- Upper half of the skin of a drone's tailplane, which spans between two fins.
- Datum: x forward from the wing root, y from the centreline, z from the tailplane's chord plane.
- Fins at y ±575.
- Outside: symmetrical four-digit aerofoil from x -1072 to -1212, 17.4 thick, trailing edge 1.2, constant along the span.
- Two elevators turn ±25° about x -1170. They have a nose radius of 4.8 and lie between y 2 and 495 on each side.
- It is bonded to ribs at y 0 and ±235, to a web at x -1164 to -1161, and to end blocks from y ±462 outward.
- It meets the lower skin at the chord plane. Inside the leading edge, glass tape is bonded across that seam between y ±461.
- Air load on the whole tailplane about 50 N; parked in sun at 50 °C.
- 60 a year.

What's needed is a long, light, shallow shell of constant section. Formed polycarbonate gives that from one simple tool, at a price that 60 a year can bear.

Splitting the aerofoil at its chord plane leaves a half only 8.7 mm deep without undercuts, so it lifts straight out of the tool. The edge is trimmed 0.09 mm above that plane, for half of the glue line to the lower skin.

The wall is 1 mm. The ribs, web and blocks hold its shape, and 50 N over the whole tailplane is a light load.

After forming, the rear is routed away at x -1165.4 between y ±497. The edge reaches about 1 mm behind the web, stays clear of the round elevator noses and leaves 2 mm beyond each elevator's outer end. Outside y ±497 the full chord remains and covers the end blocks. The inside corners have a 3.1 mm radius, which a router can cut.

The model, in FreeCAD:

```python
"""Upper stabiliser skin."""

import FreeCAD as App
import Part
from FreeCAD import Vector
from math import sqrt

BOND = 0.1
SHELL_BOND = 0.18  # bond line between two half shells
ROUTER_R = 3.1  # inside corners of routed openings
TRAILING_EDGE = 1.2
SKIN = 1
STAB_Y = 575
STAB_LEAD, STAB_TRAIL, STAB_THICK = -1072, -1212, 17
ELEVATOR_Y = (2, 495)
TAIL_CHORD = 42  # hinge to trailing edge
TAIL_SHROUD = 4.6  # the fixed skin ends so far ahead of the hinge


def foil_half(lead, trail, thick, y, inset=0, count=16):
    """The upper line of a symmetric four-digit aerofoil at y, from its nose to its trailing edge."""
    chord = lead - trail

    def point(q):
        s = q * q
        half = 5 * thick * (0.2969 * q - 0.126 * s - 0.3516 * s ** 2 + 0.2843 * s ** 3 - 0.1036 * s ** 4) + s * TRAILING_EDGE / 2
        return Vector(lead - s * chord, y, half)

    def sunk(q):
        way = (point(q + 0.0001) - point(q - 0.0001)).normalize()
        return point(q) + Vector(-way.z, 0, way.x) * inset

    marks = [k / count for k in range(count + 1)]
    ways = [(sunk(q + 0.001) - sunk(q - 0.001)) * (marks[1] / 0.002) for q in (0, marks[-1])]
    line = Part.BSplineCurve()
    line.interpolate(
        Points=[sunk(q) for q in marks],
        Parameters=[float(k) for k in range(count + 1)],
        InitialTangent=ways[0],
        FinalTangent=ways[1],
    )
    return line


def half_panel(first, last, inset=0):
    """The part of the panel above its chord plane; its room reaches past that plane."""
    line = foil_half(STAB_LEAD, STAB_TRAIL, STAB_THICK, first, inset)
    nose, tail = line.StartPoint, line.EndPoint
    if inset:
        points = [tail, Vector(tail.x, first, -2), Vector(nose.x, first, -2), nose]
    else:
        points = [tail, Vector(tail.x, first, 0), nose]
    wire = Part.Wire([line.toShape()] + Part.makePolygon(points).Edges)
    return Part.Face(wire).extrude(Vector(0, last - first, 0))


def panel_skin(first, last):
    """Upper skin as it leaves the mould, before it is trimmed."""
    return half_panel(first + BOND, last - BOND).cut(half_panel(first - 1, last + 1, SKIN))


def stab_opening():
    length, width = 70, 2 * ELEVATOR_Y[1] + 4
    front = STAB_TRAIL + TAIL_CHORD + TAIL_SHROUD
    box = Part.makeBox(length, width, 80, Vector(front - length, -width / 2, -40))
    corners = [e for e in box.Edges if e.BoundBox.ZLength > 79]
    return box.makeFillet(ROUTER_R, corners)


skin = panel_skin(-STAB_Y, STAB_Y).cut(stab_opening())

# bond line along the chord plane
below = Part.makeBox(
    STAB_LEAD - STAB_TRAIL + 20,
    2 * STAB_Y + 20,
    10 + SHELL_BOND / 2,
    Vector(STAB_TRAIL - 10, -STAB_Y - 10, -10),
)

result = skin.cut(below)
Part.show(result)
```
